This contact joins one control wire to a withdrawable circuit breaker, 104,000 a year at 26 in each. It sits in an insulating wall 2 mm thick, through a slot 5.0 x 0.7 mm, and must stay put when a 4.8 x 0.5 mm push-on sleeve is fitted from the front.

Measure from the wall's rear face. The slot lies 16 mm above a flat metal strip, 4.8 mm wide, on the breaker's top. Connected, that strip runs from 10 mm ahead of the face to 33 mm behind it. It moves 35 mm forward for test, where the circuit must still be made, and 50 mm for disconnected, where it must be broken. The wall is open below for 5.6 mm of width, up to 6 mm above the strip. Behind the wall there are 13 mm of depth and 6.7 mm of width. Current is 5 A, with 15 A for 50 ms.

The strip lies under the same place in both the connected and test positions only between 2 and 10 mm ahead of the wall's rear face. The leaf touches 5 mm ahead, inside that band. Disconnected, the strip stops 12 mm short of that point, and 4 mm short of the leaf's turned-up tip.

Phosphor bronze 0.5 mm thick serves as tab and spring at once, and silver plating keeps a light contact clean. At this volume it is blanked and formed on a multi-slide. The tab passes forward through the slot. Behind the wall the strip turns down, then runs forward under the wall to the contact point, and its end turns up so that the breaker's top rides under it.

The leaf is formed to reach 1.1 mm below the top of the breaker's strip. A reach of only 0.1 mm would press it on with just 0.1 N, and the tab's play in the slot can take up 0.4 mm at the contact point, so the circuit might stay open. At 1.25 N/mm, 1.1 mm gives 0.9 to 1.4 N. The turned-up end runs 8 mm forward from the contact point and rises at 27°; at 40° the breaker's edge would push the leaf back instead of lifting it. As the edge enters, with friction of 0.25, it puts about 43 N mm on the leaf's lower bend, or 370 MPa, and the bronze yields at about 550 MPa.

Shoulders 6 mm wide stop behind the wall, and a lance stands out in front, with 0.1 mm of play. The lance does not spring out fully by itself: it gives way by 0.35 mm to pass the slot, which strains its 4 mm of length to 1.7%, and the bronze yields at about 0.5%. So once the contact is in place, the lance is bent out again from the front, to 0.55 mm below the tab. The leaf narrows to 2.8 mm, which leaves 1 mm at each side before it would slip off the strip. Its section of 1.4 mm² carries 5 A at 3.6 A/mm². Beside the lance 1.0 mm² is left, for less than 5 mm of length, at 5 A/mm².

CAD program (FreeCAD, mm):

```python
"""Sliding contact. A push-on tab in front, held in the wall between a lance and two shoulders, and a leaf that bears on the breaker's blade, which is the flat strip on its top.
The wall's rear face is at y = 75, with the front toward -y; the blade's top is at z = 424."""

import math
import FreeCAD as App
import Part
from FreeCAD import Vector

SIDES = (-1, 1)


def polar(centre, radius, angle):
    return (centre[0] + radius * math.cos(math.radians(angle)), centre[1] + radius * math.sin(math.radians(angle)))


def heading(a, b):
    return math.degrees(math.atan2(b[1] - a[1], b[0] - a[0]))


CARRIER_Y = (88, 121)
STRIP_FRONT = 56.5
STRIP_WALL_Y = 73
STRIP_FLOOR_Y = 75
TAB_W, TAB_T, TAB_Z, WIPE_Y, WIPE_W, LANCE_W = 4.8, 0.5, 440, 70, 2.8, 1.4  # push-on tabs 4.8 x 0.5
BOX_TOP = 424
BOX_CEILING = 421
WIPE_SINK = 1  # the leaf's middle line turns up this far under the blade's top; its underside reaches 1.1 under, so that the leaf presses on it


def outline(*corners):
    """A polygon in the YZ plane; a corner's third number is its radius."""
    runs = []
    for before, corner, after in zip(corners[-1:] + corners[:-1], corners, corners[1:] + corners[:1]):
        at, radius = Vector(0, corner[0], corner[1]), corner[2]
        if not radius:
            runs.append((at, at, at))
            continue
        back, on = ((Vector(0, p[0], p[1]) - at).normalize() for p in (before, after))
        half = math.acos(max(-1, back.dot(on))) / 2
        crown = at + (back + on).normalize() * (radius / math.sin(half) - radius)
        runs.append((at + back * (radius / math.tan(half)), crown, at + on * (radius / math.tan(half))))
    edges = []
    for run, following in zip(runs, runs[1:] + runs[:1]):
        if (run[0] - run[2]).Length > 1e-6:
            edges.append(Part.Arc(*run).toShape())
        if (run[2] - following[0]).Length > 1e-6:
            edges.append(Part.LineSegment(run[2], following[0]).toShape())
    return Part.Face(Part.Wire(edges))


def band(t, r, *path):
    """The section of a bent strip of thickness t along its middle line, with inner radius r."""
    left, right = [], []
    for k, point in enumerate(path):
        come = heading(*path[max(k - 1, 0):][:2])
        turn = (heading(*path[min(k, len(path) - 2):][:2]) - come + 180) % 360 - 180
        for side, edge in ((1, left), (-1, right)):
            radius = 0 if abs(turn) < 1e-6 else r if side * turn > 0 else r + t
            edge.append((*polar(point, t / 2 / math.cos(math.radians(turn / 2)), come + turn / 2 + side * 90), radius))
    return outline(*right, *left[::-1])


def prism(width, section):
    """A section in the YZ plane, extruded to a width centred on x = 0."""
    return section.translated(Vector(-width / 2, 0, 0)).extrude(Vector(width, 0, 0))


def pad(z0, z1, x0, x1, y0, y1):
    return Part.makeBox(x1 - x0, y1 - y0, z1 - z0, Vector(x0, y0, z0))


root = STRIP_WALL_Y - 4
section = band(TAB_T, 1.2, (root - 6.5, TAB_Z), (83, TAB_Z), (83, 429), (WIPE_Y, BOX_TOP - WIPE_SINK), (WIPE_Y - 8, BOX_TOP + 3))
lance = band(TAB_T, 2, (root, TAB_Z), (root + 0.8, TAB_Z), (STRIP_WALL_Y - 0.1, TAB_Z - 0.55))  # bent out to this again, once it is through the wall

part = prism(TAB_W, section)
part = part.fuse(pad(TAB_Z - TAB_T / 2, TAB_Z + TAB_T / 2, -3, 3, STRIP_FLOOR_Y, STRIP_FLOOR_Y + 3))
for s in SIDES:
    x0, x1 = sorted((s * WIPE_W / 2, s * TAB_W))
    part = part.cut(pad(BOX_CEILING, TAB_Z - 7, x0, x1, STRIP_FRONT, CARRIER_Y[0]))  # so that it stays on the blade
part = part.cut(pad(TAB_Z - TAB_T, TAB_Z + TAB_T, -LANCE_W, LANCE_W, root, STRIP_WALL_Y + 0.6))
part = part.fuse(prism(LANCE_W, lance))

result = part.removeSplitter()
Part.show(result)
```
